This part closes the mouth of a gas spring's cylinder and carries the seals round its 19.05 mm rod. Measure from its inner end, which clamps a bearing flange 30.2 mm wide.

The cylinder has a 30.5 mm seal bore up to 5.6 mm, then an M33 x 1.5 thread from 9.3 to its mouth at 15.8. The bearing's 25.34 mm spigot stands 11.5 mm up inside your part. Stock seals are a U-cup 19.05 x 25.4 x 4.76, a snap-in wiper 19.05 x 25.4 x 4.5, an O-ring 28 x 1.5 and a backup ring 28.1 x 30.5 x 1.

The press plate comes down to 26.8 mm and must not touch you. The pocket round the spring is 38.5 mm wide. In a fault, gas at 543 bar lifts cap, bearing and rod with 40 kN. The toolroom opens it to renew seals, among die lubricant. We need 4,000 a year.

I leave the 25.4 mm gland open at the inner end, so the U-cup slides in without folding and the bearing's spigot shuts it in. The gland is 17.0 mm deep, which leaves 5.5 mm for the 4.76 mm seal. Its heel rests on a land bored 19.25 mm. The bore then opens to 20 mm so that a leaning rod clears it. At 543 bar the 2.5 mm wall round the gland sees 54.3 × (15.25² + 12.7²)/(15.25² − 12.7²) = 300 MPa.

The O-ring groove is 28.1 mm across and squeezes the cord by 20%. It is 3.15 mm wide, with room for the backup ring on the air side.

The cap is turned from 42CrMo4 and zinc plated. Nose, thread and gland come in one chucking, so the seal runs true to the cylinder. A 3 mm neck lets the threading tool run out. Two notches, 5 mm wide and 5 deep, take a spanner. The top is at 25.8 mm, 1 mm below the plate.

CAD program (build123d, mm):

```python
"""End cap."""

from build123d import *

INCH = 25.4
STROKE = INCH / 2
ROD_PROUD, ROD_SUNK = 1, 0.5  # at full stroke and pushed home: an overstroke lands on the cap before the rod bottoms
TRAVEL = STROKE + ROD_PROUD + ROD_SUNK
CHAMFER, EDGE = 0.5, 0.2
PLAY = 0.04  # comes off the rod and the spigots
SQUEEZED = 0.8  # of an O-ring's cord
ROD_D = 0.75 * INCH
HEAD_T = 3.2
GLAND_D = INCH
SEAL_ROOM = 5.5
WIPER_GROOVE, WIPER_H, WIPER_LIP_D, WIPER_SUNK = 3.15, 4.5, 23, 1.5
BODY_L = 52
FLOOR_Z = 16
LEDGE_Z = FLOOR_Z + HEAD_T + TRAVEL
BORE_D = 30.5
THREAD_D, THREAD_PITCH = 33, 1.5  # M33 x 1.5: its crests clear the cap's O-ring
FLANGE_T = 2.8
BEARING_L = 14.3
NOSE_Z = LEDGE_Z + FLANGE_T
TOP_Z, RIM_D, RIM_T = 62, 35, 7
CAP_L = TOP_Z - NOSE_Z
NECK_D, NECK_Z, NECK_W = 30.5, BODY_L - NOSE_Z, TOP_Z - RIM_T - BODY_L  # upper groove, and the thread's relief
NOTCH_D, NOTCH_DEEP = 5, 5
CAP_THREAD_Z = 7.5
LAND_D, LAND_L, LAND_OPEN = ROD_D + 0.2, 1.5, 20  # backs the seal, then opens so that a leaning rod clears it
CAP_RING = (28, 1.5)
CAP_GROOVE_Z = 1.3
CAP_GROOVE_W = 3.15
CAP_GROOVE_D = BORE_D - 2 * SQUEEZED * CAP_RING[1]
HEEL_Z = BEARING_L - FLANGE_T + SEAL_ROOM
WIPER_Z = CAP_L - WIPER_SUNK - WIPER_H
CAP_OUTSIDE = [(BORE_D - PLAY - 2 * EDGE, 0), (BORE_D - PLAY, EDGE), (BORE_D - PLAY, CAP_THREAD_Z),
               (THREAD_D, CAP_THREAD_Z + 0.75 * THREAD_PITCH), (THREAD_D, NECK_Z + NECK_W), (RIM_D - 2 * CHAMFER, NECK_Z + NECK_W),
               (RIM_D, NECK_Z + NECK_W + CHAMFER), (RIM_D, CAP_L - EDGE), (RIM_D - 2 * EDGE, CAP_L)]
CAP_INSIDE = [(GLAND_D + 2 * CHAMFER, 0), (GLAND_D, 3 * CHAMFER), (GLAND_D, HEEL_Z), (LAND_D, HEEL_Z), (LAND_D, CAP_L)]
CAP_RELIEF = [(LAND_OPEN, WIPER_Z), (LAND_D, HEEL_Z + LAND_L)]


def outline(*points):
    """A closed half section through (diameter, z) points, to be revolved about z."""
    return Face(Wire.make_polygon([(d / 2, 0, z) for d, z in points]))


def core(*contour):
    """The half section between a contour and the axis."""
    ends = [(0, z) for d, z in (contour[-1], contour[0]) if d]
    return outline(*contour, *ends)


def band(inner, outer, z, width):
    """The half section of a ring or groove that begins at z."""
    return outline((inner, z), (outer, z), (outer, z + width), (inner, z + width))


with BuildPart() as cap:
    revolve(outline(*CAP_OUTSIDE, *reversed(CAP_INSIDE)))
    revolve(band(CAP_GROOVE_D, RIM_D, CAP_GROOVE_Z, CAP_GROOVE_W), mode=Mode.SUBTRACT)
    revolve(band(NECK_D, RIM_D, NECK_Z, NECK_W), mode=Mode.SUBTRACT)
    revolve(band(0, GLAND_D, WIPER_Z, WIPER_GROOVE), mode=Mode.SUBTRACT)
    revolve(band(0, WIPER_LIP_D, WIPER_Z, WIPER_H + WIPER_SUNK), mode=Mode.SUBTRACT)
    revolve(core(*CAP_RELIEF), mode=Mode.SUBTRACT)
    with BuildSketch(Plane.XY.offset(CAP_L)):  # spanner notches
        with PolarLocations(RIM_D / 2, 2):
            Circle(NOTCH_D / 2)
    extrude(amount=-NOTCH_DEEP, mode=Mode.SUBTRACT)

result = cap.part
```
